- Carries the wires through the middle of a robot's elbow joint, shields them from the spinning motor shaft, and turns a magnet ring with the joint's output.
- Positions run along the axis from the elbow housing's output face, toward its cap.
- Output flange: 25 mm bore from -9 to -3.5, with a face to stop on at -3.5. Flange and tube are joined first, then go in together from the output end.
- Gear's input shaft: 29 mm bore, from -3 to 52.5, turning at up to 3000 rpm.
- Ball bearing 6805, 25 mm bore, from 83 to 90; it must slide on. Behind it a spinning hub with a 26 mm bore reaches to 95.5.
- Magnet hub: M24 × 0.75 thread, 24.1 mm pilot; it stands on a shim at 99.1 and ends at 107.5.
- Bushes for a 21 mm hole line both mouths.
- No drive torque. 600 needed yearly.

The tube enters from one end, so from its body onward the diameters must fall toward the cap. I start from drawn 6061 tube and turn the seats on it.

The bushes fix the bore at 21 mm. The front seat is 24.96 mm, bonded into the flange against a shoulder. The body is then 28 mm, which leaves 0.5 mm to the spinning 29 mm shaft on every side. From 37.5 mm onward it drops to 24.98 mm, so that the bearing slides on and the 26 mm hub clears it by 0.5 mm.

At 99.1 mm a step takes the shim. A 4 mm pilot at 24.1 mm centres the magnet hub, and the M24 × 0.75 thread follows. At the thread's relief the wall is 1 mm. That is enough for a part that only turns a magnet ring, and a coarser thread would cut into it.

CAD program (CadQuery, mm):

```python
"""Cable tube 25."""

import cadquery as cq

LEAD = 0.5  # lead-in chamfer
EDGE = 0.3  # lead-in on thin walls
SLIP = 0.02  # off a pilot's radius
COUPLING_FRONT = 9
GEAR_DEPTH, GEAR_OUT = 27.5, 21
SHAFT_PROUD = 1  # the input shaft stands out of the output face
MOTOR_STACK, MOTOR_OVERHANG = 14, 5.5
OUTPUT_FACE = -2  # the gear's; heights count from the housing's output face
TUBE_SHOULDER = OUTPUT_FACE - SHAFT_PROUD - 0.5
DISC_THICK = 1.5
PLATE_THICK = 6
JOINT_HUB_PILOT = 3
OVER_THREAD = 0.05  # on the radius of what passes a hub's thread
GAP_SHIM = 1  # under each hub; it is chosen with a depth gauge, so that the magnet ring lies within 0.05 of its gap
THREAD_RELIEF = 1.5
READ_GAP = 1.5  # board to magnet ring; the reader chip takes 1 of it
BOARD_THICK = 1.6
TUBE_PAST_BOARD = 10.5
TUBE, BORE, SEAT, SLIM, THREAD = 14, 10.5, 12.5, 70, 24
STANDOFF = 12

gear_end = OUTPUT_FACE + GEAR_OUT + GEAR_DEPTH
stack = gear_end + 2 + MOTOR_OVERHANG
stack_end = stack + MOTOR_STACK
disc = stack_end + MOTOR_OVERHANG + 2
plate = disc + DISC_THICK + 2
plate_back = plate + PLATE_THICK
board_z = plate_back + STANDOFF
board_top = board_z + BOARD_THICK
tube_step = board_top + READ_GAP - GAP_SHIM
tube_end = board_z + TUBE_PAST_BOARD
pilot_end = board_top + READ_GAP + JOINT_HUB_PILOT


def cable_tube_section():
    """Bonded into the output flange; its far end runs in the motor hub's bearing, and ends in the joint hub's shoulder, pilot and thread."""
    front, shoulder = -COUPLING_FRONT, pilot_end
    bonded, journal, crest, slim = SEAT - SLIP, SEAT - 0.01, THREAD / 2, tube_end - SLIM
    return [
        (BORE, front + EDGE),
        (BORE + EDGE, front),
        (bonded - EDGE, front),
        (bonded, front + EDGE),
        (bonded, TUBE_SHOULDER),
        (TUBE, TUBE_SHOULDER),
        (TUBE, slim),
        (journal, slim),
        (journal, tube_step),
        (crest + OVER_THREAD, tube_step),
        (crest + OVER_THREAD, shoulder),
        (crest - LEAD, shoulder),
        (crest - LEAD, shoulder + THREAD_RELIEF),
        (crest, shoulder + THREAD_RELIEF),
        (crest, tube_end - EDGE),
        (crest - EDGE, tube_end),
        (BORE + EDGE, tube_end),
        (BORE, tube_end - EDGE),
    ]


result = (
    cq.Workplane("XZ")
    .polyline(cable_tube_section())
    .close()
    .revolve(360, (0, 0, 0), (0, 1, 0))
)
```
